- A pair of these parts on a fixed post backs the two wave washers that give a microscope stage's two coaxial knobs their turning drag. 2,000 a year.
- The lower one compresses a wave washer onto a shim. The upper one, turned over, locks it and backs a second wave washer.
- Wave washers: 8.2 mm bore, 14 mm outside, 1.08 mm high when free, 25 N at 0.6 mm. They must stay centred and never be pressed flat.
- Heights count from the lower shim's top face. The upper shim's underside is at 6.2 mm. Both shims are steel, 6.06 x 12 mm.
- Post: M6 x 0.5 outside thread, from -1 to 7.3 mm.
- A dial with a 17 mm bore turns around the pair. With it off, thin spanners reach in from the side, above a knob rim at 1.1 mm.
- Friction tries to turn each part either way with up to about 25 N × 0.2 × 4.7 mm = 24 N·mm.
- Indoors, 0 to 40 °C, dry.

Two wave washers at 0.6 mm take 1.2 of the 6.2 mm between the shims, which leaves 2.5 mm for the body of each disc. The top of the lower disc's body then stands 2 mm above the knob's rim, enough for a thin spanner.

I saw and turn the discs from brass C360 hexagon bar, so the flats come with the stock, and tumble them. At 13 mm across flats the corners measure 15 mm and clear the dial's bore by 1 mm a side.

A nose 8 mm in diameter centres the wave washer with 0.1 mm play a side. On the bare post it could slip 1.1 mm off centre. The nose is 0.5 mm high, so it meets the shim after 0.1 mm more travel, before the washer is flat.

The M6 x 0.5 thread runs through body and nose, 3 mm or six pitches. The washer gives 25 N / 0.48 mm = 52 N/mm, so a tenth of a turn changes the force by 2.6 N. Tightening the two discs against each other keeps that setting.

CAD program (CadQuery, mm):

```python
"""Friction disc. The nose, below z = 0, centres the wave washer and keeps it from being squashed.

Drawn the way up of the lower disc, whose z = 0 lies 0.6 mm above the lower shim's top face.
"""

import math

import cadquery as cq

POST_D = 6
FRICTION_AF, FRICTION_H, NOSE_D, NOSE_H = 13, 2.5, 8, 0.5

disc = (
    cq.Workplane("XY")
    .polygon(6, FRICTION_AF / math.cos(math.pi / 6))
    .extrude(FRICTION_H)
    .faces("<Z")
    .workplane()
    .circle(NOSE_D / 2)
    .extrude(NOSE_H)
    .faces("<Z")
    .workplane()
    .hole(POST_D)  # M6 x 0.5
)

result = disc
```
